This housing holds the vertical swing bearings of a camera crane on top of its tripod. Heights are from its underside.

- Bearings: two 30 × 55 × 17 taper rollers with 13 mm wide cups. The lower one fills 1 to 18 mm, the upper 31 to 48 mm; their open ends face outward.
- Spindle flange: 110 mm diameter, underside at 49 mm, turning freely.
- Clamp ring: 160 mm outside diameter, sits at 50 mm and is held by two M8 screws at 67.5 mm radius, at 160° and 200°.
- Tripod crown below: 45 mm thick, with three M8 × 60 screws up through it on an 88 mm circle, at 90°, 210° and 330°.
- Load: 2.4 kN down, with 807 N m of tilt when the camera is taken off.
- 40 a year, indoors.

The tilt dominates. With the open ends outward, the rollers' lines of force meet the axis about 40 mm apart, so it presses each cup with up to 807 / 0.040 = 20 kN. Both seats need a solid ring of metal and must be in line.

The part is turned from 6061-T6 and bored for both bearings. The seats are 54.95 mm, a 0.05 mm press on the cups. Between them a 48 mm bore leaves a 13 mm thick web whose 3.5 mm ledges back both cups.

The tilt also pulls on the crown's screws: 807 / (1.5 × 0.044) = 12 kN on the worst one. They reach 60 - 45 = 15 mm into the housing, 1.9 times their diameter, because aluminium threads are the weaker side. The threads run 18 mm deep, so no screw bottoms. A 112 mm recess, 2 mm deep, clears the flange by 1 mm all round and below. The 160 mm outside matches the clamp ring and leaves 8.5 mm of metal beyond its screws.

CAD program (CadQuery, mm):

```python
"""Swing housing."""

import math
import cadquery as cq

CROWN_Z = 1280
CROWN_H = 45
CROWN_SCREW_R = 44
SWING_D, SWING_Z, SWING_TOP = 160, CROWN_Z + CROWN_H, 1375
TAPER_OD = 55
TAPER_T = 17
FLANGE_D = 110
FLANGE_H = 20
YOKE_Z = 1394
SPINDLE_SEAT = YOKE_Z - FLANGE_H - 1 - SWING_Z  # from the housing's underside to the upper bearing's back
SWING_SCREWS, SWING_SCREW_R = (160, 200), 67.5  # they hold the ring down opposite its slit
PITCH = {2: 0.4, 3: 0.5, 4: 0.7, 5: 0.8, 6: 1, 8: 1.25, 10: 1.5, 12: 1.75}
CUP_FIT = 0.05


def polar(r, angle):
    return (r * math.cos(math.radians(angle)), r * math.sin(math.radians(angle)))


def bolt_circle(d, count=4, start=45):
    return [polar(d / 2, start + 360 * k / count) for k in range(count)]


def holes(d, spots, z, depth):
    """Cutters from height z, upward, or downward if depth is negative."""
    return cq.Workplane("XY", origin=(0, 0, z)).pushPoints(spots).circle(d / 2).extrude(depth)


def tapped(d, spots, z, depth):
    """Blind threads, with the core hole running on for the tap's lead."""
    lead = math.copysign(3 * PITCH[d], depth)
    core = holes(round(d - PITCH[d] + 0.01, 1), spots, z, depth + lead)
    return holes(d, spots, z, depth).union(core)


top, low, high = SWING_TOP - SWING_Z, TAPER_T + 1, SPINDLE_SEAT - TAPER_T
well, bore, rim = (FLANGE_D + 2) / 2, (TAPER_OD - CUP_FIT) / 2, SWING_D / 2

housing = (
    cq.Workplane("XZ")
    .polyline([
        (bore + 0.5, 0),
        (rim - 2, 0),
        (rim, 2),
        (rim, top - 2),
        (rim - 2, top),
        (well + 0.5, top),
        (well, top - 0.5),
        (well, SPINDLE_SEAT),
        (bore + 0.5, SPINDLE_SEAT),
        (bore, SPINDLE_SEAT - 0.5),
        (bore, high),
        (48 / 2, high),
        (48 / 2, low),
        (bore, low),
        (bore, 0.5),
    ])
    .close()
    .revolve(360, (0, 0), (0, 1))
    .cut(tapped(8, bolt_circle(2 * CROWN_SCREW_R, 3, 90), 0, 18))
    .cut(tapped(8, [polar(SWING_SCREW_R, angle) for angle in SWING_SCREWS], top, -18))
)

result = housing
```
